Design the diagonal for the outermost bay of a welded boom truss on a cargo drone, 160 a year. Lengths run from the boom's root and heights from the ground. The top chord's under face falls at 14.4° and stands at 669.7 mm at length 912.5; the low chord's upper face rises at 15.0° to 505.4 mm there. Both chords are 20 mm square 6061 tube. The bay lies between a post whose face is at 798 mm and a plate that starts at 912.5 mm. At rest, a drive belt loads the bay with 900 N m about the point where the chord lines meet (length 1,264, height 589), turning the plate's top toward the root. Rotor lift takes some of this off. Weather and vibration are constant.

The direction comes first. Falling from the post's top to the plate's foot, the member is pulled by the belt's moment; the other diagonal would be pushed. Its line passes 386 mm from the point where the chords meet, so the pull is 900 / 0.386 = 2.3 kN.

A 16 × 16 × 1.2 mm tube has about 67 mm² and sees 34 MPa. In 6061-T6 it welds to the chords, and 16 on 20 mm leaves 2 mm each side for the seam. The chord's corners are rounded to 4 mm, so under the tie's side faces they have already dropped 0.5 mm; the seam's filler closes that gap.

Its feet are centred 26 mm from the post's middle and 26 mm from the plate. That leaves over 8 mm beside the post for the torch. The tube is 208 mm long on its centre line, sawn with mitres of 4.7° at the foot and 34.2° at the top, so that both ends lie flat on their chords.

CAD program (FreeCAD, mm):

```python
"""Boom end tie."""

import math
import FreeCAD as App
import Part
from FreeCAD import Vector

RAIL_TUBE = (25, 25, 2.5)
CHORD_TUBE = (20, 20, 2)
WEB_TUBE = (16, 16, 1.2)
RAIL, CHORD = RAIL_TUBE[0], CHORD_TUBE[0]
SIDE_Y, TOP_Z, BOTTOM_Z = 380, 915, 250
OUTER_Y = SIDE_Y + RAIL / 2
MAST_Y = 1395
UPPER_Z, LOWER_Z = 680, 495
CHEEK_Y = MAST_Y
CHEEK_LENGTH = 180
BOOM_POSTS = (225, 535, 790)  # from the root
WEB_GAP = 26  # from a post's middle to the foot of a diagonal


def cos(degrees):
    return math.cos(math.radians(degrees))


def tan(degrees):
    return math.tan(math.radians(degrees))


def member(a, b, face_a, face_b):
    """The length and mitres of the tube from a to b in a truss, whose ends butt on faces that slope by these angles."""
    slope = math.degrees(math.atan2(b[1] - a[1], b[0] - a[0]))
    return math.dist(a, b), [(slope - face) % 180 - 90 for face in (face_a, face_b)]


def rounded_bar(x, length, width, height, radius):
    """A bar along x, centred on the axis, with rounded long edges."""
    bar = Part.makeBox(length, width, height, Vector(x, -width / 2, -height / 2))
    long_edges = [e for e in bar.Edges if e.BoundBox.XLength > length / 2]
    return bar.makeFillet(radius, long_edges)


CHEEK_IN_Y = CHEEK_Y - CHEEK_LENGTH / 2

truss_length = CHEEK_IN_Y - OUTER_Y
slopes = [math.degrees(math.atan2(tip - root, truss_length)) for root, tip in ((TOP_Z, UPPER_Z), (BOTTOM_Z, LOWER_Z))]
top_s = BOOM_POSTS[-1] + WEB_GAP
low_s = truss_length - WEB_GAP
top = (top_s, TOP_Z + top_s * tan(slopes[0]) - CHORD / 2 / cos(slopes[0]))
low = (low_s, BOTTOM_Z + low_s * tan(slopes[1]) + CHORD / 2 / cos(slopes[1]))
length, mitres = member(low, top, slopes[1], slopes[0])

w, h, wall = WEB_TUBE
outside = rounded_bar(-2 * w, length + 4 * w, w, h, 2 * wall)
inside = rounded_bar(-3 * w, length + 6 * w, w - 2 * wall, h - 2 * wall, wall)
piece = outside.cut(inside)

# The mitres lean in the plane of the truss, x y
start, end = [w * tan(mitre) for mitre in mitres]
outline = Part.makePolygon([
    Vector(-start, -w, -h),
    Vector(length - end, -w, -h),
    Vector(length + end, w, -h),
    Vector(start, w, -h),
    Vector(-start, -w, -h),
])
mitred = Part.Face(outline).extrude(Vector(0, 0, 2 * h))

result = piece.common(mitred)
Part.show(result)
```
